- Carries two control boxes, 25 kg in all, high on a robot cell's side wall.
- Supports: two 50 mm square posts, 851 mm apart. Datum: the front post's inner rear corner; "in" is toward the cell, "back" toward the rear post.
- Both boxes reach from 43 mm outward to 117 mm in. One stands 6 to 366 mm back, the other 426 to 821 mm.
- Each is held from below by four M6, at 23 and 88 mm in: the first at 46 and 326 mm back, the second at 466 and 781 mm.
- Four cables, 13, 6, 6 and 5 mm thick, drop between the boxes and must not chafe.
- An M5 earth stud is needed near the gap.
- A window lies 50 mm outward, flush with the posts' outer faces.
- A cable tray is welded between the posts, below the boxes. Its outer wall, 2.28 mm thick and 98 mm high, runs from post to post, 45 to 47 mm outward, and its top can be welded to.
- 20 a year.

The boxes reach outward between the posts, so the sheet does too: it is notched round both posts and stops 3 mm short of the window. That puts the boxes' middle only 37 mm inside the posts' inner faces, a moment of 25 x 9.81 x 0.037 = 9 N m.

I cut it from 2.28 mm stainless 304 and fold three edges up. The long inner edge gets a 22 mm lip, which stiffens it over the span. The long outer edge has no fold: it lies on the tray's outer wall and is welded to it. Without that wall the sheet would twist and sag there under the boxes, so it must not be fitted alone. The two ends become gussets, about 73 mm high where they are welded to the posts and tapering down to the lip. They carry the moment without separate brackets.

Eight 6.6 mm holes take the boxes' screws. A 44 mm hole between the boxes holds a rubber grommet with a 36 mm bore, enough for the four cables. A 5 mm hole beside it takes a pressed-in earth stud. Laser and press brake make all this without tooling.

CAD program (build123d, mm):

```python
"""Shelf. X points outward, Y back and Z up. The brief's datum is at x = 833, y = -411; the sheet's underside is at z = 1513."""

import math
from types import SimpleNamespace as Sizes
from build123d import *

SHEET = 2.28
CLEAR = {3: 3.4, 4: 4.5, 5: 5.5, 6: 6.6, 8: 9, 10: 11}
CLINCH_STUD = 5
GROMMET = {name: Sizes(hole=hole, bore=inner, od=od, lip=lip) for name, (hole, inner, od, lip) in {
    "Cord": (12, 8, 16, 2), "Cabinet": (16, 12, 21, 2), "Shelf": (44, 36, 52, 2.2), "Tray": (20, 15, 26, 2), "Arm": (20, 15, 26, 2)}.items()}
TUBE = 50
TUBE_R = 3
LEG_X = 858
INNER_X = LEG_X - TUBE / 2
FRONT_POST_Y, REAR_POST_Y = -436, 465
REAR_FACE = REAR_POST_Y - TUBE / 2  # the rear post's face toward the front post
SIDE_GAP = REAR_FACE - FRONT_POST_Y - TUBE / 2  # between the posts
SIDE_Y = REAR_FACE - SIDE_GAP / 2
PANE_X = LEG_X + TUBE / 2
SHELF_X, SHELF_Z, SHELF_LIP, GUSSET = 675, 1513, 22, 68
SHELF_Y = (FRONT_POST_Y - 20, REAR_POST_Y + 20)
BOX_Z = SHELF_Z + SHEET
CONTROLLER_Y = (-405, -45)
CABINET_Y = (15, 410)
BOX_SCREWS = [[(x, y) for x in (745, 810) for y in (y0 + 40, y1 - 40)] for y0, y1 in (CONTROLLER_Y, CABINET_Y)]
SHELF_CABLE_HOLE = (757, -15)
EARTH_AT = (836, -34)
CUT = Mode.SUBTRACT


def rod(d, z0, z1, at=((0, 0),), mode=Mode.ADD):
    """Cylinders along the z of each place."""
    with Locations(*at), Locations((0, 0, (z0 + z1) / 2)):
        Cylinder(d / 2, abs(z1 - z0), mode=mode)


def bore(d, z0, z1, at=((0, 0),)):
    rod(d, z0, z1, at, CUT)


def prism(plane, points, thick, radius=0, mode=Mode.ADD):
    with BuildSketch(plane) as outline:
        Polygon(*points, align=None)
        if radius:
            fillet(outline.vertices(), radius)
    extrude(outline.sketch, thick, dir=plane.z_dir, mode=mode)


def corners(x0, x1, y0, y1):
    return [(x0, y0), (x1, y0), (x1, y1), (x0, y1)]


def fold(plane, a, b, t, angle, leg=0):
    """Bends the sheet on plane along its edge a to b (metal on the left), inner radius t. Gives the leg's plane: origin at b, y outward."""
    a, b = plane.from_local_coords(a), plane.from_local_coords(b)
    edge = Plane(b, x_dir=a - b, z_dir=plane.z_dir)
    lift = 2 * t if angle > 0 else -t
    with BuildSketch(Plane(b, x_dir=edge.x_dir, z_dir=-edge.y_dir)) as section:
        Rectangle((a - b).length, t, align=Align.MIN)
    revolve(section.sketch, Axis(b + edge.z_dir * lift, edge.x_dir * math.copysign(1, angle)), abs(angle))
    bent = Plane(edge.location * Pos(0, 0, lift) * Rot(angle, 0, 0) * Pos(0, 0, -lift))
    if leg:
        prism(bent, corners(0, (a - b).length, 0, leg), t)
    return bent


t, plane, (y0, y1), x0 = SHEET, Plane.XY.offset(SHELF_Z), SHELF_Y, SHELF_X + 2 * SHEET
y0, y1, back, near, far = y0 + 2 * t, y1 - 2 * t, PANE_X - TUBE_R, SIDE_Y - SIDE_GAP / 2, REAR_FACE
long = INNER_X - x0
with BuildPart() as shelf:
    prism(plane, [(x0, y0), (INNER_X, y0), (INNER_X, near), (back, near), (back, far), (INNER_X, far), (INNER_X, y1), (x0, y1)], t)
    fold(plane, (x0, y1), (x0, y0), t, 90, SHELF_LIP - 2 * t)
    prism(fold(plane, (x0, y0), (INNER_X, y0), t, 90), [(0, 0), (long, 0), (long, SHELF_LIP - 2 * t), (0, GUSSET)], t)
    prism(fold(plane, (INNER_X, y1), (x0, y1), t, 90), [(0, 0), (long, 0), (long, GUSSET), (0, SHELF_LIP - 2 * t)], t)
    bore(CLEAR[6], SHELF_Z, BOX_Z, BOX_SCREWS[0] + BOX_SCREWS[1])
    bore(GROMMET["Shelf"].hole, SHELF_Z, BOX_Z, [SHELF_CABLE_HOLE])
    bore(CLINCH_STUD, SHELF_Z, BOX_Z, [EARTH_AT])

result = shelf.part
```
